Two cameras on a small drone ride on a floating plate, which is the part wanted here. Positions are from the drone's centre, x toward the tail.

- Five rubber dampers carry it from below, at (-37.5, ±21.5), (-16.5, ±21.5) and (-16.5, 0). Their necks are 5.8 mm across and 1.7 mm long, their flanges 8.4 mm across, and they are pulled through by hand.
- Two M2 screws at (-31.7, ±12.3) clamp an action-camera lug on top and a flight-camera cradle below.
- The flight camera is 19 mm wide and 19 mm high, with corners of 2.5 mm radius and back edges chamfered by 1.2 mm, and rises past the plate at the nose. Its back stands at x = -35.3 when level, and it tilts to look up by as much as 30°, about an axis at x = -42.3 and 7.2 mm below the plate's underside.
- The action camera pulls 1.2 N at most.
- Keep it light. The maker routes sheet, but has no carbon-fibre grade.
- Yearly need: 5,000.

With little more than 1.2 N to carry, low weight and room for the dampers set the shape. It is routed from 2 mm phenolic laminate, which is light and needs no mould. The dampers' 1.7 mm necks stretch by 0.3 mm over that thickness and so pinch the plate.

The outline runs from damper to damper and is cut away between them. Each outer damper sits in a rounded ear that reaches 4.7 mm from the hole's centre, so the 8.4 mm flange bears fully. The holes are 5.5 mm, which grips the 5.8 mm neck, and both ends are chamfered by 0.3 mm to spare the rubber as it is pulled through.

At the nose, a bay is cut back to x = -32. It leaves up to 3.3 mm behind the level camera. As the camera tilts, its upper back edge swings toward the plate, and at about 18° it still passes 1.8 mm ahead of the bay's back edge. The bay's slanted sides are the tightest place: the camera's upper corners pass them by only about 0.9 mm, at about 13°. The two camera screws have 2.2 mm clearance holes beside the bay. A 9 x 3 mm slot lies on each side.

The part in build123d (millimetres):

```python
"""Platform."""

from build123d import *

PLATFORM_T = 2
M2_CLEAR = 2.2
DAMPER_FRONT_X, DAMPER_REAR_X, DAMPER_Y = -37.5, -16.5, 21.5
LUG_SCREW_X, LUG_SCREW_Y = -31.7, 12.3
DAMPERS = [(x, s * DAMPER_Y) for x in (DAMPER_FRONT_X, DAMPER_REAR_X) for s in (-1, 1)] + [(DAMPER_REAR_X, 0)]
LUG_SCREWS = [(LUG_SCREW_X, s * LUG_SCREW_Y) for s in (-1, 1)]
EDGE_BREAK = 0.3
EAR, EAR_R = 4.7, 4.6  # round a damper
EAR_IN, EAR_OUT = DAMPER_Y - EAR, DAMPER_Y + EAR
EAR_FRONT, EAR_REAR = DAMPER_FRONT_X - EAR, DAMPER_REAR_X + EAR
BAY_FRONT = -35.4
CAMERA_BAY = [(-32, 7.8, 2), (BAY_FRONT, 10.4, 2)]
PLATFORM_HALF = CAMERA_BAY + [
    (BAY_FRONT, EAR_IN, 1.5), (EAR_FRONT, EAR_IN, EAR_R), (EAR_FRONT, EAR_OUT, EAR_R), (-35, EAR_OUT, 4),
    (-30.5, 22.6, 6), (-23.5, 22.6, 6), (-19, EAR_OUT, 4), (EAR_REAR, EAR_OUT, EAR_R), (EAR_REAR, EAR_IN, EAR_R),
    (-18.5, EAR_IN, 3), (-23.5, 10.7, 4), (-18.5, EAR, 3), (EAR_REAR, EAR, EAR_R),
]
PLATFORM_SLOT = (-27, 18.6, 9, 3)  # x, y, length, width
DAMPER_HOLE = 5.5


def outline(corners):
    """A face in the XY plane from its corners (x, y, radius)."""
    with BuildSketch() as sketch:
        with BuildLine():
            FilletPolyline([c[:2] for c in corners], radius=[c[2] for c in corners], close=True)
        make_face()
    return sketch.sketch


def flipped(corners):
    return [(x, -y, r) for x, y, r in reversed(corners)]


def symmetric(half):
    return outline(half + flipped(half))


def both_sides(points):
    return [(x, s * y) for x, y in points for s in (-1, 1)]


def break_edges(plate, rims=lambda face: []):
    """Chamfers a plate's outline and the given rims on both of its faces."""
    faces = plate.faces().sort_by(Axis.Z)
    return chamfer([e for face in (faces[0], faces[-1]) for wire in (face.outer_wire(), *rims(face)) for e in wire.edges()], EDGE_BREAK)


def damper_holes(thickness):
    """Each has a lead-in at both ends, so that no edge nicks the damper that is pulled through."""
    return [Pos(x, y, z) * Rot(flip, 0, 0) for x, y in DAMPERS for z, flip in ((thickness, 0), (0, 180))]


def platform_profile():
    x, y, length, width = PLATFORM_SLOT
    with BuildSketch() as profile:
        add(symmetric(PLATFORM_HALF))
        with Locations(both_sides([(x, y)])):
            SlotOverall(length, width, mode=Mode.SUBTRACT)
    return profile.sketch


with BuildPart() as plate:
    extrude(platform_profile(), PLATFORM_T, dir=(0, 0, 1))
    break_edges(plate)
    with Locations(damper_holes(PLATFORM_T)):
        CounterSinkHole(DAMPER_HOLE / 2, DAMPER_HOLE / 2 + EDGE_BREAK, counter_sink_angle=90)
    with Locations(LUG_SCREWS):
        Hole(M2_CLEAR / 2)

result = plate.part
```
